At the head of a lift mast, a chain sprocket sits on a shaft that a gearbox holds at one end only. This piece holds the bearing at the free end. 200 a year are needed.

Distances are from the face of a 10 mm steel plate, along the shaft.

- The plate has a 34.3 mm hole on the shaft's axis and may be drilled and tapped round it.
- The bearing is a 6203, 17 × 40 × 12 mm. The shaft's shoulder sets its outer face at 16 mm, and the shaft ends at 3 mm.
- The chain's near side runs at 23.5 mm, and nothing may touch it.
- The bearing carries up to 1.8 kN across the shaft.
- The piece is fitted from the chain's side, before the shaft goes in.
- It is closed in and dry.

A bearing housing that is round all over is a lathe job, so I turn it from S235 bar and plate it. It is 62 mm across and 16 mm high. The bearing takes the outer 12 mm, in a bore of 39.98 mm that grips its ring, and the remaining 4 mm form the shoulder behind it.

A 34 mm spigot enters the plate by 3 mm and centres the seat, so the screws needn't. A 28 mm hole through the middle lets the shaft's end run free.

Three M5 screws on a 51 mm circle go through plain 5.5 mm holes into the plate. On that circle about 2.7 mm of metal is left both inside and outside each hole. The cap heads stand 5 mm high and end at 21 mm, 2.5 mm short of the chain. The chain's pull goes through the spigot and the clamped face, and doesn't hang on the screws alone.

CAD program (CadQuery, mm):

```python
"""Head seat."""

import cadquery as cq

CLEAR = {3: 3.4, 4: 4.5, 5: 5.5, 6: 6.6, 8: 9, 10: 11, 12: 13.5}  # ISO 273 medium
BEARING = {6001: (12, 28, 8), 6002: (15, 32, 9), 6003: (17, 35, 10), 6203: (17, 40, 12), 6204: (20, 47, 14), 6905: (25, 42, 9)}
LEAD_IN = 0.5
RING_GRIP = 0.02
SEAT_D, SEAT_H, SEAT_SPIGOT, SEAT_PCD = 62, 16, 34, 51

hole = CLEAR[5]

seat, width = BEARING[6203][1] - RING_GRIP, BEARING[6203][2]

spigot = cq.Workplane("XY").circle(SEAT_SPIGOT / 2).extrude(-3).faces("<Z").edges().chamfer(LEAD_IN)

part = (
    cq.Workplane("XY")
    .circle(SEAT_D / 2)
    .extrude(SEAT_H)
    .faces("<Z").edges().chamfer(LEAD_IN)
    .faces(">Z").edges().chamfer(1)
    .union(spigot)
    .faces(">Z").workplane(origin=(0, 0, SEAT_H))
    .cboreHole(28, seat, width)
    .faces(">Z").edges(cq.selectors.RadiusNthSelector(0)).chamfer(LEAD_IN)
    .faces(">Z").workplane(origin=(0, 0, SEAT_H))
    .polarArray(SEAT_PCD / 2, 0, 360, 3)
    .hole(hole)
)

result = part
```
